A robot's wrist joints are short, and this part links the reducer's output ring to the next link in very little depth. Distances run from the housing's front face toward the motor.

- Output ring: face at 2, outside Ø50, bore Ø36, eight M3 threads 6 deep on Ø44, every 45° from 0°. A face O-ring, 37 × 1, keeps its grease in.
- Next link: a sleeve with an Ø61 H7 bore from −3 to 8.5; its floor is open inside Ø55.
- Eight radial M3 × 8 screws enter through the sleeve at 3.6, every 45° from 22.5°, but the first at 25.5°. Their tips reach in to a radius of 25.5. Tightened to 1.3 N m.
- Cable tube: Ø11.94, bonded on the axis, stopping at 2.
- 28 N m at peak; 9,000 a year.

The radial screws come in at 3.6 mm, behind the output ring's face. The threads therefore can't lie in front of the ring and must go round it. The flange becomes a shallow cup whose rim reaches back to 7.5 mm and centres itself on the ring's Ø50.

That rim is 5.5 mm thick and is tapped right through. The screw tips end 0.5 mm short of the ring. Each radial screw carries 28 / 0.0305 / 8 = 115 N, but the threads are short and well tightened, so the part is turned from 7075-T6. The hub is Ø60.99, held to h6, so little preload is lost in closing the play.

The axial screw heads reach out only to Ø49.5, inside the Ø55 opening. They can stand on the flat front face, and no counterbores weaken the web. The web is 4.5 mm thick round the cable tube. The O-ring's groove, 0.8 mm deep, lies just inside the screw holes.

CAD program (CadQuery, mm):

```python
"""Small output flange."""

import cadquery as cq

SEAM = 1  # running gap between two links
COUPLING_PLAY = 0.01  # of a hub in its spigot, as H7/g6: the radial screws (10.9, waxed; M4 3.4 N m, M3 1.3 N m) close it and clamp
LEAD_IN = 0.5
EDGE = 0.3
CLEARANCE = 3.4
LOCATING_TURN = 3  # one screw of each coupling stands out of step, so that it fits one way only

hub = 61  # coupling: the hub that a spigot takes
hub_depth = 2
screw_at = 4.6  # radial screws from the branch's face
m = 3  # thread of the joint's screws
n = 8  # screws in a circle
spline_d = 50
spline_pcd = 44
spline_z = 2
flange_end = 7.5
grease_seal = (37, 1)  # O-ring bore and cord
tube_d = 12

hub_z = -SEAM - hub_depth
coupling_z = -SEAM + screw_at
tube_z = spline_z - 4.5
bolt_angles = [360 * k / n for k in range(n)]
coupling_angles = [a + 180 / n + (0 if a else LOCATING_TURN) for a in bolt_angles]

hub_r = (hub - COUPLING_PLAY) / 2
pocket = spline_pcd / 2 - 2 * m

flange = (
    cq.Workplane("XZ")
    .polyline([
        (pocket, hub_z),
        (hub_r, hub_z),
        (hub_r, flange_end),
        (spline_d / 2, flange_end),
        (spline_d / 2, spline_z),
        (tube_d / 2, spline_z),
        (tube_d / 2, tube_z),
        (pocket - tube_z + hub_z, tube_z),
    ])
    .close()
    .revolve(360, (0, 0), (0, 1))
)
flange = flange.faces("<Z").edges(cq.selectors.RadiusNthSelector(-1)).chamfer(LEAD_IN)
flange = flange.faces(">Z").edges().chamfer(EDGE)
flange = flange.edges(cq.selectors.RadiusNthSelector(0)).edges(">Z").chamfer(0.2)
flange = flange.edges(cq.selectors.RadiusNthSelector(0)).edges("<Z").chamfer(EDGE)

# Mean radius, width and depth.
bore, cord = grease_seal
r, wide, deep = (bore + cord) / 2, cord + 0.5, 0.8 * cord
groove = (
    cq.Workplane("XY", origin=(0, 0, spline_z - deep))
    .circle(r + wide / 2)
    .circle(r - wide / 2)
    .extrude(deep)
)
flange = flange.cut(groove)

spline_holes = (
    cq.Workplane("XY", origin=(0, 0, hub_z))
    .polarArray(spline_pcd / 2, 0, 360, n)
    .circle(CLEARANCE / 2)
    .extrude(spline_z - hub_z)
)
flange = flange.cut(spline_holes)

coupling_hole = cq.Workplane("YZ", origin=(hub / 2 - 6, 0, coupling_z)).circle(m / 2).extrude(6)
for angle in coupling_angles:
    flange = flange.cut(coupling_hole.rotate((0, 0, 0), (0, 0, 1), angle))

result = flange
```
